- Job: a hold for one cable tie, so that a customer's light lead can be fastened to the side of a robot's cable bridge.
- Mounting: two M5 threads, 56 mm apart on a level line, in a flat vertical aluminium wall 7 mm thick.
- The lead passes 28 mm below that line, midway between the threads.
- A raised panel, 8 mm proud of the wall, begins 38 mm below the line.
- Pull on the tie: up to 50 N in any direction.
- One per robot, 300 a year, indoors in clean air.

Three holes settle the shape: two for the screws and one for the tie. Joining them with 16 mm wide strips gives a T, 84 mm wide and 44 mm high, laser-cut from 2 mm DC01 and painted. The tail ends 36 mm below the screw line, 2 mm short of the raised panel.

A 50 N pull away from the wall, or toward it, bends the tail where it leaves the bar, 20 mm from the tie: 50 × 20 / (16 × 2² / 6) = 94 MPa, which mild sheet bears. The screws' holes are 5.5 mm, the tie's is 8 mm, and the corners have a 2 mm radius.

A steel washer 5.3 × 15 × 2 mm at each screw holds the plate off the wall. With the tail flat on the wall, a tie could not be threaded with the plate screwed down, and one threaded with the screws slack would be pinched when they are tightened. A tie 4.8 mm wide is about 1.3 mm thick: a plain M5 washer, 1 mm thick, is too thin for it, and 2 mm leaves 0.7 mm to spare. M5 × 10 screws reach 10 - 2 - 2 = 6 mm into the 7 mm wall.

The tie must also turn flat in that gap. At the tie's edges a 5.5 mm hole is only 2.7 mm long, so the tie would come through at about 60 degrees to the plate and kink. An 8 mm hole is 6.4 mm long there, and the tie slants through at about 29 degrees.

CAD program (build123d, mm):

```python
"""Tie plate."""

import math
from build123d import *

CUT = Mode.SUBTRACT
CLEARANCE = {3: 3.4, 4: 4.5, 5: 5.5, 6: 6.6, 8: 9, 10: 11, 12: 13.5, 16: 17.5, 20: 22}


def pair(apart):
    return [(-apart / 2, 0), (apart / 2, 0)]


TIE_SPOTS = pair(56)
TIE_HOLE = (0, -28)
TIE_HOLE_D = 8  # a tie 4.8 wide slants through it into the gap behind
TIE_T = 2  # a washer 2 thick at each screw holds the plate off the wall
TIE_PLATE = [(-42, 8), (42, 8), (42, -8), (8, -8), (8, -36), (-8, -36), (-8, -8), (-42, -8)]


def turn(points, at=Plane.XY, mode=Mode.ADD):
    """Revolves (radius, z) about the plane's normal. A third size rounds that corner."""
    with BuildSketch(Plane(at.origin, x_dir=at.x_dir, z_dir=-at.y_dir)) as half:
        Polygon(*anticlockwise([point[:2] for point in points]), align=None)
        for r, z, *blend in points:
            if blend:
                fillet(half.vertices().sort_by_distance((r, z, 0))[0], *blend)
    revolve(half.sketch, Axis(at.origin, at.z_dir), mode=mode)


def anticlockwise(points):
    points = [p for p, q in zip(points, [*points[1:], points[0]]) if math.dist(p, q) > 1e-6]
    return points if sum(p[0] * q[1] - p[1] * q[0] for p, q in zip(points, [*points[1:], points[0]])) > 0 else points[::-1]


def outline(points, at=Plane.XY, r=0):
    with BuildSketch(at) as sketch:
        Polygon(*anticlockwise(points), align=None)
        if r:
            fillet(sketch.vertices(), r)
    return sketch.sketch


def spun(points):
    with BuildPart() as tool:
        turn(points)
    return tool.part


def drill(*sets):
    tools = []
    for holes in sets:
        r, core, (sink_d, sink) = holes.d / 2, holes.drill / 2, holes.sink
        mouth = [(0, 4), (sink_d / 2, 4), (sink_d / 2, -sink), (r, -sink)] if sink else [(0, 4), (r, 4)]
        floor = [(r, -holes.depth - 1), (0, -holes.depth - 1)] if holes.through else [(r, -holes.depth), (core, -holes.depth), (core, -holes.drill_depth), (0, -holes.drill_depth - holes.point)]
        hole = spun(mouth + floor)
        tools += [place * hole for place in holes.places]
    add(tools, mode=CUT)


points = TIE_PLATE
thickness = TIE_T
r = 2
cut = [(CLEARANCE[5], TIE_SPOTS), (TIE_HOLE_D, [TIE_HOLE])]
machined = ()
windows = ()

with BuildPart() as part:
    with BuildSketch():
        add(outline(points, r=r))
        for d, spots in cut:
            with Locations(*spots):
                Circle(d / 2, mode=CUT)
        for window in windows:
            add(outline(window, r=2), mode=CUT)
    extrude(amount=thickness)
    if machined:
        drill(*machined)

result = part.part
```
